- Conductor inside a 6.2 mm wide rail terminal; joins a wire at one end to a wire at the other, at 20 A.
- Datum: the bar's middle.
- A steel clamp round each end, centred at ±7 mm: 6 mm long, 3.7 mm wide inside. Its M2.5 screw bears on the bar and draws the wire up from below.
- Housing: 5.4 mm wide inside. Two walls, 2.7 to 3.8 mm from the middle, carry the bar in slots 2.1 mm high. From 10.2 mm outward a roof backs it from above, with a recess for the bar that ends 14.15 mm from the middle and holds it lengthwise.
- The wires' plastic collars start 17.5 mm from the middle; the bar must stay clear of them.
- A test or bridge plug enters the middle from above; its pin needs a 2.5 mm socket.
- In earth terminals, five spring leaves are welded under the middle, covering 4.8 × 5 mm.
- Dry indoor air, copper wires or tinned ferrules.
- 28,000 a year.

One flat bar can serve live and earth terminals alike, and at 28,000 a year a stamping die pays. The bar is copper, 2 mm thick, and tinned so that its contact faces stay clean. For the earth version the tin comes after welding.

The ends are 3.4 mm wide, which leaves 0.3 mm in the clamps. They reach 14 mm from the middle, 0.15 mm short of the recess's end: 3.8 mm of that lies under the housing's roof, and 3.5 mm stay free before the wires' collars.

The middle widens to 5.2 mm over a length of 5 mm. That just covers the five leaves, and it makes up for most of the 2.5 mm hole that takes the plug's pin. Beside the hole, (5.2 − 2.5) × 2 = 5.4 mm² remain, so 20 A gives 3.7 A/mm². The plain ends carry 2.9 A/mm². The wide part stops 1.5 mm short of the clamps, so they can move up and down freely.

The model, in CadQuery:

```python
"""Current bar; z = 0 is its underside. Its ends lie under the housing's roof, short of the wires' collars. Its wide middle takes a plug's pin or the earth terminal's leaves."""

import cadquery as cq

block_cage_size = (5.3, 6, 9, 2.2, 2.5, 0.8)
term_screw_y = 7
bridge_pin = 2.5
bar_w = 3.4
bar_end = 7
bar_t = 2
bar_waist = 5

bar_size = (bar_w, block_cage_size[0] - 0.1, term_screw_y)
w, wide, screw_y = bar_size

result = (
    cq.Workplane("XY")
    .rect(w, 2 * (screw_y + bar_end))
    .extrude(bar_t)
    .union(cq.Workplane("XY").rect(wide, bar_waist).extrude(bar_t))
    .edges("|Z and (not (<Y or >Y))")
    .fillet(0.4)
    .edges("|Z and (<Y or >Y)")
    .fillet(0.6)
    .cut(cq.Workplane("XY").circle(bridge_pin / 2).extrude(bar_t))
)
```
